A servo motor's position sensor sits in a cup at the rear, and this part shuts that cup. It also gives a fitter access to the shaft's end.

Take z = 0 at the seat in the motor's rear shield, positive outward. The seat is a recess 92.2 mm across and 2.5 mm deep; the part should finish flush with it around the rim. Inside is a 72 mm bore, with a 76 mm O-ring recess at its mouth. Four M4 threads lie on an 83 mm circle, at 45°.

On the axis, the shaft ends in a 13 mm hexagon at z = 8.5 and turns at 3,000 rpm. A socket wrench must reach it through an opening closed by a standard Pg 21 plug: 28.3 mm thread, 7 mm long and hollow to 23 mm, head 32.5 mm across, sealed by a 27.5 × 1.5 mm O-ring.

Expect spray, dust and about 100 °C. Quantity: 5,000 a year.

A thin disc with a neck, needed 5,000 times a year, suits pressure die casting. I choose A380, then turn the sealing faces and cut the thread.

The disc is 91.5 mm across and 2.5 mm thick, so it lies flush in its recess. A 71.8 mm pilot, 2.5 mm long, centres it in the bore and backs the O-ring.

The shaft stands 8.5 mm beyond the seat, so a flat cover would foul it. A neck rises to 14.5 mm and keeps the plug's head clear of the hexagon, whose tip reaches 1 mm into the hollow thread. It is 34 mm outside, which leaves 2.85 mm of wall over the 28.3 mm thread.

At the top, a 32 mm recess, 1.15 mm deep, squeezes the plug's 1.5 mm O-ring. The remaining thread engages for at most 5.8 mm, or 3.7 turns. Four 4.5 mm holes take the cover screws, outside the sealed circle.

The part in FreeCAD (millimetres):

```python
"""Rear cover."""

import math
import FreeCAD as App
import Part
from FreeCAD import Vector

FACE_GROOVE_DEPTH = 1.15  # for 1.5 mm cord
COVER_STOCK = 0.5
COVER_D = 91.5
COVER_T = 2.5
COVER_SCREW_CIRCLE = 83
NECK_D, NECK_H = 34, 12
PG21_D = 28.3  # DIN 40430 Pg 21
COVER_PILOT_D = 71.8
PLUG_RING_SEAT_D = 32
CLEARANCE = {3: 3.4, 4: 4.5, 5: 5.5}


def polar(radius, angle):
    return radius * math.cos(math.radians(angle)), radius * math.sin(math.radians(angle))


def diagonals(circle):
    return [polar(circle / 2, a) for a in range(45, 360, 90)]


def section(points):
    """Half a section (radius, z), to be revolved."""
    corners = [Vector(r, 0, z) for r, z in points]
    return Part.Face(Part.makePolygon(corners + corners[:1]))


def round_corner(shape, corner_radius, radius):
    """Fillet the circular edge that has the given corner radius."""
    edges = [e for e in shape.Edges
             if isinstance(e.Curve, Part.Circle) and abs(e.Curve.Radius - corner_radius) < 1e-4]
    return shape.makeFillet(radius, edges)


NECK_TOP = COVER_T + NECK_H
COVER_PILOT_L = 2.5


def cover_rim():
    pilot = COVER_PILOT_D / 2
    return [(pilot - 0.5, -COVER_PILOT_L), (pilot, 0.5 - COVER_PILOT_L), (pilot, 0), (COVER_D / 2, 0), (COVER_D / 2, COVER_T)]


# z = 0 is the face that lies on the shield, and z points to the rear.
neck_root = NECK_D / 2 + 0.3
neck_end = NECK_D / 2 + 0.3 * COVER_STOCK / (NECK_H + COVER_STOCK)
recess = COVER_PILOT_D / 2 + COVER_STOCK - 3
recess_mouth = recess + 0.2 * COVER_PILOT_L / (COVER_PILOT_L + COVER_STOCK)
bore, seat = PG21_D / 2, PLUG_RING_SEAT_D / 2

cover = section([
    (recess, 0), (recess_mouth, -COVER_PILOT_L),
    *cover_rim(),
    (neck_root, COVER_T), (neck_end, NECK_TOP),
    (seat, NECK_TOP), (seat, NECK_TOP - FACE_GROOVE_DEPTH),
    (bore, NECK_TOP - FACE_GROOVE_DEPTH), (bore, 0),
]).revolve(Vector(0, 0, 0), Vector(0, 0, 1), 360)

cover = round_corner(cover, recess, 0.8)
cover = round_corner(cover, neck_root, 1.5)

holes = [Part.makeCylinder(CLEARANCE[4] / 2, COVER_T + 2, Vector(x, y, -1))
         for x, y in diagonals(COVER_SCREW_CIRCLE)]
cover = cover.cut(holes)

result = cover
Part.show(result)
```
